The output of a gear unit is screwed against the inner face of a robot's shoulder cheek. This part centres it there. Heights run outwards from that inner face.

- The cheek is cast aluminium, yield 165 MPa, 10 mm thick, with a 70 H7 hole. Its outer face is machined flat to 108 mm diameter.
- The output has a 70 H7 recess, 4.5 mm deep, in line with the hole.
- Twelve M6 screws on an 88 mm circle, at 15° and every 30° from there, clamp the output from outside. Their heads are 10 mm across, and each pulls with 9 kN.
- Two 6 mm pins at 90° and 270° on the same circle go in after this part.
- A pulley shank of 64 mm diameter spins in the middle.
- 400 a year.

Two jobs meet here: centring the output, and carrying twelve screw heads on soft metal. Steel C45, turned from tube, does both.

The sleeve is 69.97 mm outside, so it slides into both H7 holes. It goes 4 mm into the recess and stops 0.5 mm short of its floor. Its 66 mm bore leaves 1 mm round the spinning shank.

The flange is 102 mm across and 2 mm thick, and lies under the screw heads. A head alone would press the casting with 9,000 / 44 = 205 MPa, over its yield. Through the flange the force spreads to about 14 mm diameter, and the pressure falls to 9,000 / 120 = 75 MPa.

Fourteen 6.6 mm holes, drilled in a jig, pass the screws and the two pins. They have play, so only the sleeve centres. The ring is blackened against rust.

The model, in CadQuery:

```python
"""J2 pilot ring."""

import cadquery as cq

FIT = 0.03
RING_T = 2  # wall and flange of a pilot ring

wall = 10  # of the link that the output is screwed to
passage = 70  # H7 hole in that wall, which centres the output
out_pcd = 88
out_n = 12
out_m = 6
clearance = 6.6

screw_seat = out_pcd + 2 * out_m + 3

# A ring that goes through the cheek into the recess of a reducer's output. The output's screws bear on its flange.
d = passage - FIT
bore = passage - 2 * RING_T
flange = screw_seat - 1
top = wall + RING_T
tip = -4

# (diameter, z) corners
profile = [
    (bore, tip),
    (d - 1.6, tip),
    (d, tip + 1),
    (d, wall),
    (flange, wall),
    (flange, top - 0.3),
    (flange - 0.6, top),
    (bore + 0.6, top),
    (bore, top - 0.3),
]

result = (
    cq.Workplane("XZ")
    .polyline([(diameter / 2, z) for diameter, z in profile])
    .close()
    .revolve(360, (0, 0, 0), (0, 1, 0))
    # output holes
    .faces(">Z")
    .workplane(origin=(0, 0, top))
    .polarArray(out_pcd / 2, 180 / out_n, 360, out_n)
    .hole(clearance)
    # dowels
    .faces(">Z")
    .workplane(origin=(0, 0, top))
    .polarArray(out_pcd / 2, 90, 360, 2)
    .hole(clearance)
)
```
